Two video antennas sit at the tail of a quadcopter, right behind the battery plug. One part must hold them.

- Datum: x from the frame's centre, tail positive; y across, symmetric; z from the ground.
- It fits between a deck at z 15 and the plug's ears at z 33.
- Two hexagonal posts, 4 mm across flats with corners fore and aft, stand at x 75, y ±10.25.
- The plug, 8.1 mm long and 15.6 mm wide, is centred at x 75 and ends at z 27.5. Bare solder cups reach down to z 23 at up to 25.2 V. Two leads go on down through a deck notch 12.6 mm wide.
- The antennas are 3 mm thick. They must point back and up at 35° to 45°, at least 12 mm apart.
- Their cables leave forward along the deck, and must never touch the cups.
- It must survive tail-first crashes.
- 3,000 a year.

A rigid holder would snap or break the antennas in a tail-first crash, so this one is injection-moulded TPU.

It slides down over the two posts and fills the height between deck and ears. The posts stop it from turning and the ears stop it from lifting, so it needs no screws of its own.

The rear face is raked, and two short tubes stand square on it. They point up at 40°, 14 mm apart. Their 3 mm bores lie across the mould's draw, so they are drilled afterwards, 13 mm deep. The tubes also overhang the raked face, by up to 3.5 mm, so the mould needs a slide at the rear to free their undersides.

Inside, one room is open to the front for the plug, its cups and the leads. A separate well lies behind it. The bores end in this well, and the cables drop down it to a passage 3.5 mm high along the deck, 4.5 mm below the cups. The wall between the well and that room is only about 1.2 mm thick at its thinnest, but it keeps the cables in the well off the bare metal.

In the passage no wall does. It ends at z 18.5 to let the cables out, and below it the passage is open to the cups over a width of 12.6 mm, so a slack cable could rise 4.5 mm and touch them. Two thin heat-shrink sleeves, 10 mm long, therefore come with each mount, and without them it misses the brief. One is slid onto each lead before soldering, then pushed up against the plug and shrunk. It covers the 4.5 mm cup and about 5 mm of the lead's insulation, so a cable that rises meets the sleeve and not the metal. The leads are 4.5 mm thick and 7.2 mm apart. With 0.3 mm of sleeve all round they take up 12.3 mm, which still fits the 12.6 mm room.

The part in build123d (millimetres):

```python
"""Antenna mount."""

import math
from build123d import *

PLATE_T = 2.5
ARM_T = 6
STANDOFF_L = 22
Z_BOTTOM = 4
Z_ARM = Z_BOTTOM + PLATE_T
Z_MIDDLE = Z_ARM + ARM_T
Z_DECK = Z_MIDDLE + PLATE_T
Z_TOP = Z_DECK + STANDOFF_L
Z_ROOF = Z_TOP + PLATE_T
PLAY = 0.1
DRAFT = 1  # on moulded walls
PLUG_X, PLUG_SCREWS = 75, 20.5  # XT60E1-M panel plug
QUARTERS = [(1, 1), (1, -1), (-1, -1), (-1, 1)]


def polar(length, angle):
    return length * math.cos(math.radians(angle)), length * math.sin(math.radians(angle))


def turned(points, angle, to=(0, 0)):
    """Points turned about the origin, then shifted; a third number, the corner radius, is kept."""
    c, s = polar(1, angle)
    return [(to[0] + x * c - y * s, to[1] + x * s + y * c, *rest) for x, y, *rest in points]


def both_sides(half):
    """A half outline on the +y side, followed by its mirror image."""
    return half + [(x, -y, *rest) for x, y, *rest in reversed(half) if y]


def pair(x, y):
    return [(x, y), (x, -y)]


TAIL_POSTS = pair(PLUG_X, PLUG_SCREWS / 2)
LEAD_NOTCH_W = 12.6
TAIL_POST_L, TAIL_POST_AF = 18, 4
Z_EARS = Z_DECK + TAIL_POST_L
MOUNT_FRONT, MOUNT_BACK, MOUNT_TIP = 71.3, 83.6, (90.7, 24.5)
MOUNT_W, MOUNT_CHEEK, MOUNT_BORDER, MOUNT_BEVEL = 27, 1.1, 0.9, 1.2
MOUNT_ROOM_W, CUP_ROOM_BACK = 17.4, 77.8  # for the plug, and for its solder cups and leads in their heat-shrink sleeves
COAX_WELL_W, COAX_WELL_BACK = 23, 82.6  # walled off from the solder cups
COAX_WELL = [(Z_DECK, 79), (23, 79.3), (26, 80.3), (30.5, 80.5)]  # level and front wall
COAX_WAY_H = 3.5  # along the deck, from the well to the front, between the insulated leads and the standoffs
MOUNT_RECESS = (22, 3.6, 1.2)  # width, length, height
ANTENNA_PITCH, ANTENNA_D, ANTENNA_DEPTH = 14, 3, 13
TUBE_D, TUBE_L, TUBE_END_D, TUBE_END_L, GUSSET = 7.2, 3.6, 6, 1.9, 5.2
PLUG_T = 8.1
PLUG_H = 12


def hand(points):
    """1 if the polygon runs counter-clockwise, else -1."""
    return 1 if sum(a[0] * b[1] - a[1] * b[0] for a, b in zip(points, points[1:] + points[:1])) > 0 else -1


def outline(points, radius=0):
    """A face through the points, with each corner rounded by its own radius or else by the given one."""
    with BuildSketch() as face:
        Polygon(*[p[:2] for p in points[::hand(points)]], align=None)
        radii = {p[:2]: p[2] if len(p) > 2 else radius for p in points}
        for r in sorted(set(radii.values()) - {0}):
            fillet([v for v in face.vertices() if any(math.dist((v.X, v.Y), p) < 1e-6 for p in radii if radii[p] == r)], r)
    return face.sketch


def inset(points, by):
    """The polygon with every side moved inward."""
    corners = [Vector(p[0], p[1]) for p in points]
    normals = [Vector(0, 0, hand(points)).cross(b - a).normalized() for a, b in zip(corners, corners[1:] + corners[:1])]
    moved = [c + (m + n) * (by / (1 + m.dot(n))) for c, m, n in zip(corners, normals[-1:] + normals, normals)]
    return [(p.X, p.Y) for p in moved]


def lean(height):
    return height * math.tan(math.radians(DRAFT))


def faceted(*levels, plane=Plane.XY):
    """A solid with straight facets through polygons, each given as (height, points)."""
    with BuildPart() as solid:
        for height, points in levels:
            with BuildSketch(plane.offset(height)):
                add(outline(points))
        loft(ruled=True)
    return solid.part


def drafted(points, low, parting, high):
    """A prism that is widest at the parting and narrows toward both ends."""
    levels = dict.fromkeys((low, parting, high))
    return faceted(*[(z, inset(points, lean(abs(z - parting)))) for z in levels])


def box_points(length, width, x=0, y=0):
    return [(x + sx * length / 2, y + sy * width / 2) for sx, sy in QUARTERS]


def hexagon(across_flats, rotation=0):
    return [polar(across_flats / math.sqrt(3), rotation + 60 * k) for k in range(6)]


def antenna_face():
    """The mount's raked face: z along the antennas, y up the slope."""
    top, tip = Vector(MOUNT_BACK, 0, Z_EARS), Vector(MOUNT_TIP[0], 0, MOUNT_TIP[1])
    return Plane((top + tip) / 2, x_dir=(0, 1, 0), z_dir=Vector(0, 1, 0).cross(top - tip))


def antenna_mouths():
    face = antenna_face().offset(TUBE_L + TUBE_END_L)
    return [face.shift_origin(face.origin + Vector(0, side * ANTENNA_PITCH / 2, 0)) for side in (-1, 1)]


def mount_room(back, width, *levels):
    """A room that is open to the front, and widens from the first level to the others."""
    room = both_sides([(MOUNT_FRONT - 1, width / 2), (back, width / 2)])
    return faceted(*[(z, inset(room, -lean(abs(z - levels[0])))) for z in sorted(levels)])


def antenna_mount_moulding():
    """Slides over the tail standoffs and surrounds the plug's solder cups. The antennas' cables drop down a well behind these, and leave along the deck."""
    parting, half, length = MOUNT_TIP[1], MOUNT_W / 2, MOUNT_TIP[0] - MOUNT_FRONT
    rear = [(MOUNT_BACK, Z_DECK), MOUNT_TIP, (MOUNT_BACK, Z_EARS)]
    profile = [(MOUNT_FRONT - 2 * MOUNT_BORDER, Z_DECK), *rear, (MOUNT_FRONT - 2 * MOUNT_BORDER, Z_EARS)]
    foot, cheek = inset(profile, MOUNT_BORDER - PLAY), inset(profile, MOUNT_BORDER + MOUNT_BEVEL)
    inner, outer = half - 2 * PLAY, half + MOUNT_CHEEK

    def block(width):
        return drafted(box_points(length + 1, width, MOUNT_FRONT + (length + 1) / 2), Z_DECK - 1, parting, Z_EARS + 1)

    with BuildPart() as mount:
        add(faceted((-half - 1, profile), (half + 1, profile), plane=Plane.XZ))
        add(block(MOUNT_W), mode=Mode.INTERSECT)
        add(faceted((-outer, cheek), (-inner, foot), (inner, foot), (outer, cheek), plane=Plane.XZ))
        add(block(2 * outer - PLAY / 2), mode=Mode.INTERSECT)
        for mouth in antenna_mouths():
            face = mouth.offset(-TUBE_L - TUBE_END_L)
            with BuildSketch(face):
                Circle(TUBE_D / 2)
            extrude(amount=TUBE_L, taper=2 * DRAFT)
            with BuildSketch(face.offset(TUBE_L)):
                Circle(TUBE_END_D / 2)
            extrude(amount=TUBE_END_L, taper=5)
            add(faceted((0, [(0, GUSSET), (-2.2, 2.6), (2.2, 2.6)]), (TUBE_L - 0.2, [(0, 3.3), (-0.6, 2.6), (0.6, 2.6)]), plane=face))
        add(mount_room(PLUG_X + PLUG_T / 2 + PLAY, MOUNT_ROOM_W, Z_ROOF - PLUG_H - PLAY, Z_EARS), mode=Mode.SUBTRACT)
        add(mount_room(CUP_ROOM_BACK, LEAD_NOTCH_W, parting, Z_DECK, Z_EARS), mode=Mode.SUBTRACT)
        add(mount_room(COAX_WELL[2][1], MOUNT_ROOM_W, Z_DECK + COAX_WAY_H, Z_DECK), mode=Mode.SUBTRACT)
        add(faceted(*[(z, inset(both_sides([(x, COAX_WELL_W / 2), (COAX_WELL_BACK, COAX_WELL_W / 2)]), lean(z - Z_DECK) / 2)) for z, x in COAX_WELL]), mode=Mode.SUBTRACT)
        for post in TAIL_POSTS:
            bore = turned(hexagon(TAIL_POST_AF), 0, post)
            add(faceted(*[(z, inset(bore, -lean(abs(z - parting)) / 2)) for z in (Z_DECK, parting, Z_EARS)]), mode=Mode.SUBTRACT)
        width, span, height = MOUNT_RECESS
        x, slope = (MOUNT_BACK + MOUNT_TIP[0]) / 2, (parting - Z_DECK) / (MOUNT_TIP[0] - MOUNT_BACK)
        under = Plane((x, 0, (Z_DECK + parting) / 2), x_dir=(0, 1, 0), z_dir=(slope, 0, -1))
        depth = height / math.hypot(1, slope)
        add(faceted((-depth, box_points(width - depth, span, 0, depth)), (0, box_points(width, span + 2 * depth * slope)), plane=under), mode=Mode.SUBTRACT)
    return mount.part


with BuildPart() as mount:
    add(antenna_mount_moulding())
    with Locations(*antenna_mouths()):
        Hole(ANTENNA_D / 2, ANTENNA_DEPTH)

result = mount.part
```
